- Sits under two screw heads and presses a drone's landing leg onto its bracket.
- Datum: on the leg's centreline; z up the leg.
- Bracket face: 44 wide, from z −20 to 6, corners rounded.
- Leg: aluminium, 5 thick, 40 wide, on that face.
- Two M5 button screws at 11 each side of the centreline, z −7; heads 9.5 across.
- In a 3 g landing the leg levers on the face's upper edge, 13 from the screws, with 32 N m, so they pull with about 2,500 N together.
- Outdoors, salt air, close to wet ground.
- 240 a year, four on each aircraft.

About 1,250 N comes through each screw. A bare head would press on a ring of 47 mm² round its hole, right where the leg is weakest. A plate spreads that.

I cut it by laser from 3 mm 6061-T6, the same metal family as the leg, so little drives corrosion between them. At 45° through 3 mm, the pressure widens from a 9.5 to a 15.5 mm circle, which is more than three times the area.

The outline follows the bracket's face, 44 × 26 mm, so the leg's end is gripped over its full width. The corners are rounded by 4.5 mm. Two plain 5.5 mm holes give the M5 screws 0.25 mm of room all round. The plate is symmetrical from side to side, so it fits any of the four legs.

The model, in FreeCAD:

```python
"""Leg clamp."""

import FreeCAD as App
import Part
from FreeCAD import Vector

LEG_W = (44, 30)  # width of the bracket's face, and of the leg at its foot
LEG_SCREW, LEG_CLAMP = 11, 3
BRACKET_DOWN = 20


def along_x(spots, d, x0, x1):
    """Round bosses or holes at (y, z)."""
    return [Part.makeCylinder(d / 2, x1 - x0, Vector(x0, y, z), Vector(1, 0, 0)) for y, z in spots]


BRACKET_HEEL, BRACKET_HOLE_Z = 6, -7

plate = Part.makeBox(
    LEG_CLAMP, LEG_W[0], BRACKET_DOWN + BRACKET_HEEL,
    Vector(-LEG_CLAMP / 2, -LEG_W[0] / 2, -BRACKET_DOWN),
)
corners = [e for e in plate.Edges if e.BoundBox.XLength > LEG_CLAMP / 2]
plate = plate.makeFillet(4.5, corners)
plate = plate.cut(along_x([(side * LEG_SCREW, BRACKET_HOLE_Z) for side in (1, -1)], 5.5, -LEG_CLAMP, LEG_CLAMP))

result = plate
Part.show(result)
```
